A mobile disinfection robot has a horizontal slot round its body, through which a laser scanner looks out. This part is the slot's inner wall and holds the slot open. Datum: the robot's vertical axis, x forward, z = 0 on the lower ring.

- Flat plastic rings lie below and above, 26 mm apart. Four M5 screws at (±100, ±112) clamp them on this part.
- Keep free for the battery: a circle of 138 mm radius, cut off at x = 104.
- The scanner's head, 48 mm across, stands at x = 140 and needs a view of at least 190°.
- Two flexible light strips, 10 mm high, 3 mm thick and 212 mm long, are glued to the outside, one on each flank. Their 3 mm leads, one or two a side, come inward at x = −26, at mid height.
- Stray UV-C light reaches the slot.
- 20 a year.

The wall has to pass outside the battery's room and behind the scanner. I make it a 160 mm radius arc, closed by a flat at x = 110. The flat's ends lie 116 mm to each side and 30 mm behind the scanner's centre, so it sees 180 + 2 × 14.5 = 209°.

The wall is 3 mm thick. Four 18 mm bosses with 5.5 mm holes take the screws' clamping force. They lie inside the outline, so they block neither view nor strips, and come within 141 mm of the axis, clear of the battery's 138.

A 14 × 6 mm opening in each flank passes the leads. It is lower than the 10 mm strip, which covers it.

For 20 a year I print it in PA12 powder: bosses, thin wall and side openings come in one piece without a mould. Paint shields the nylon from UV.

CAD program (build123d, mm):

```python
"""Slot core. The wall between the rings, cut back in front for the scanner's view."""

from build123d import *

CLEAR = {3: 3.4, 4: 4.5, 5: 5.5, 6: 6.6, 8: 9}  # clearance holes, ISO 273 medium
COVER_WALL = 3
SKIRT_TOP = 186
RING_T = 10
UPPER_RING_Z = 222
CORE_R, CORE_FRONT = 160, 110
LIGHT_LEAD_X = -26
COVER_POSTS = [(x, y) for x in (-100, 100) for y in (-112, 112)]
CORE_Z = SKIRT_TOP + RING_T
CORE_H = UPPER_RING_Z - CORE_Z

with BuildPart() as core:
    with BuildSketch():
        Circle(CORE_R)
        with Locations((CORE_FRONT + CORE_R, 0)):
            Rectangle(2 * CORE_R, 2 * CORE_R, mode=Mode.SUBTRACT)
        offset(amount=-COVER_WALL, kind=Kind.INTERSECTION, mode=Mode.SUBTRACT)
        with Locations(*COVER_POSTS):
            Circle(9)
            Circle(CLEAR[5] / 2, mode=Mode.SUBTRACT)
    extrude(amount=CORE_H)
    with Locations((LIGHT_LEAD_X, 0, CORE_H / 2)):  # leads of the light strips
        Box(14, 2 * CORE_R, 6, mode=Mode.SUBTRACT)

result = core.part
```
